This beam is the lower half of one side of a tilting wheelchair platform, and six are needed a year. It fits between two cross beams whose facing sides are 892 mm apart, under a 40 mm square side beam. Measured from its rear end, 40 mm wide jack gussets bear on its outer side at 115, 225, 687 and 797 mm, and are also screwed to the beam above, 40 mm higher. Rest pads of 38 mm diameter sit under it at 76 and 836 mm. Each jack pushes up 60 mm outboard of the beam's centre line, with 1,100 N at rest and 3,820 N at peak, and so tries to twist it. Gussets (M8) and pads (M6) must be adjustable along the beam at assembly, and the place is dry and indoors.

The gussets have to slide before they are tightened, so I use 40 x 40 profile in 6063-T6 with an 8 mm slot in every face. Slot nuts then take gussets and pads without a drilled hole, and the only length to hold is the saw cut of 892 mm.

The jack stands 40 mm from the beam's outer face, and the two screw rows are 40 mm apart. At peak the lower row is pulled with 3,820·40/40 = 3,820 N, shared by two gussets, so 1,910 N for each M8.

The twist has to pass into the cross beams. The profile's 6.8 mm core is already the tapping size for M8, so both ends are tapped 27 mm deep. A screw through each cross beam clamps the end face hard, and friction there resists the twist. The profile comes anodised, and its sawn ends stay bare.

The model, in CadQuery:

```python
"""Lower beam. The origin is at its middle and x runs forward, so its rear end lies at x = -446."""

import cadquery as cq

DECK = 1000
PROFILE, PROFILE_R = 40, 4
GROOVE, LIP, GROOVE_W, GROOVE_DEEP, GROOVE_FLOOR = 8.1, 4.5, 20, 12.2, 12
CORE, VOID, VOID_AT = 6.8, 6.4, 15  # core bore and corner voids
CAP = 4
END_X = DECK / 2 - CAP - PROFILE / 2
REAR_TIE_X, FRONT_TIE_X = -END_X, 456
LOWER_BEAM = FRONT_TIE_X - REAR_TIE_X - PROFILE
CORNER_TAP = 27


def beam(length):
    """The 40 x 40 profile: four T-slots, a core bore and four corner voids."""
    half = PROFILE / 2
    flank = half - GROOVE_DEEP + (GROOVE_W - GROOVE_FLOOR) / 2
    slot = [(half + 1, GROOVE / 2), (half - LIP, GROOVE / 2), (half - LIP, GROOVE_W / 2), (flank, GROOVE_W / 2), (half - GROOVE_DEEP, GROOVE_FLOOR / 2)]
    rear = cq.Workplane("YZ", origin=(-length / 2, 0, 0))

    body = rear.rect(PROFILE, PROFILE).extrude(length).edges("|X").fillet(PROFILE_R)
    groove = rear.polyline(slot + [(u, -v) for u, v in slot[::-1]]).close().extrude(length)
    for i in range(4):
        body = body.cut(groove.rotate((0, 0, 0), (1, 0, 0), 90 * i))

    voids = (
        rear.rarray(2 * VOID_AT, 2 * VOID_AT, 2, 2)
        .rect(VOID, VOID)
        .extrude(length)
        .edges("|X")
        .fillet(2)
    )
    core = rear.circle(CORE / 2).extrude(length)
    return body.cut(voids).cut(core)


lower = beam(LOWER_BEAM)
for end in ("<X", ">X"):  # rear end, front end
    lower = lower.faces(end).workplane(origin=(0, 0, 0)).hole(2 * 4, CORNER_TAP)

result = lower
```
